- **Job:** one of four equal members, side by side, that form a flat stool seat 1,000 mm wide. The same seat also serves as one face of a closed block.
- **Supports:** two cross tubes, each 25 mm wide. On one stool their centre lines lie 487.5 mm either side of the seat's middle. On another they are 780 mm apart, and their midpoint is 17.5 mm off the seat's middle.
- **Reach:** 525 mm either side of the middle, to cover the edge of an adjoining panel.
- **Load:** 1,600 N from people sitting anywhere.
- **Mass:** at most 8.8 kg each, as two people carry the stool.
- **Surroundings:** indoors, public use, wiped daily.
- **Quantity:** 800 a year, with no money for press tools.

Four members across 1,000 mm makes each 250 mm wide, and the reach makes it 1,050 mm long. A hollow section puts the steel in two skins, 25 mm over their outer faces, where it resists bending best.

With a 1.6 mm wall the section modulus is 8,957 mm³. The load in the middle of the 975 mm span gives 1,600 x 975 / 4 / 8,957 = 44 MPa, far below the 355 MPa yield of S355. The plank bends about 1.3 mm.

Each weighs 7.1 kg. A 2 mm wall would weigh 8.9 kg and miss the limit. The price of the thin wall is a top skin nearly 247 mm wide with nothing under it; its local sag under a sitter must be tested.

The plank is sawn square from stock section, so it needs no tool. The 2 mm outside corners leave a groove between neighbours for stitch welds from behind. The ends stay open. Left as sawn, their edges would be sharp and could cut a sitter or whoever wipes the seat. They are filed round by hand, to a radius of about 0.5 mm inside and out, before the plank is welded in.

CAD program (FreeCAD, mm):

```python
"""Long plank."""

import FreeCAD as App
import Part
from FreeCAD import Vector

WALL = 1.6
CORNER_R = 2  # furniture tube is sized with corners of up to 1.5 walls (EN 10305-5), not sharp
PLANK_W, PLANK_T = 250, 25
LONG_PLANK = 1050
END_R = 0.5  # the open ends are filed round by hand, inside and out
width = PLANK_W
height = PLANK_T
length = LONG_PLANK


def rounded_bar(w, h, r):
    bar = Part.makeBox(length, w, h, Vector(-length / 2, -w / 2, -h / 2))
    long_edges = [e for e in bar.Edges if abs(e.CenterOfMass.x) < 1e-3]
    return bar.makeFillet(r, long_edges)


outer = rounded_bar(width, height, CORNER_R)
inner = rounded_bar(width - 2 * WALL, height - 2 * WALL, CORNER_R - WALL)

tube = outer.cut(inner)
end_edges = [e for e in tube.Edges if abs(e.CenterOfMass.x) > length / 2 - 1e-3]
result = tube.makeFillet(END_R, end_edges)
Part.show(result)
```
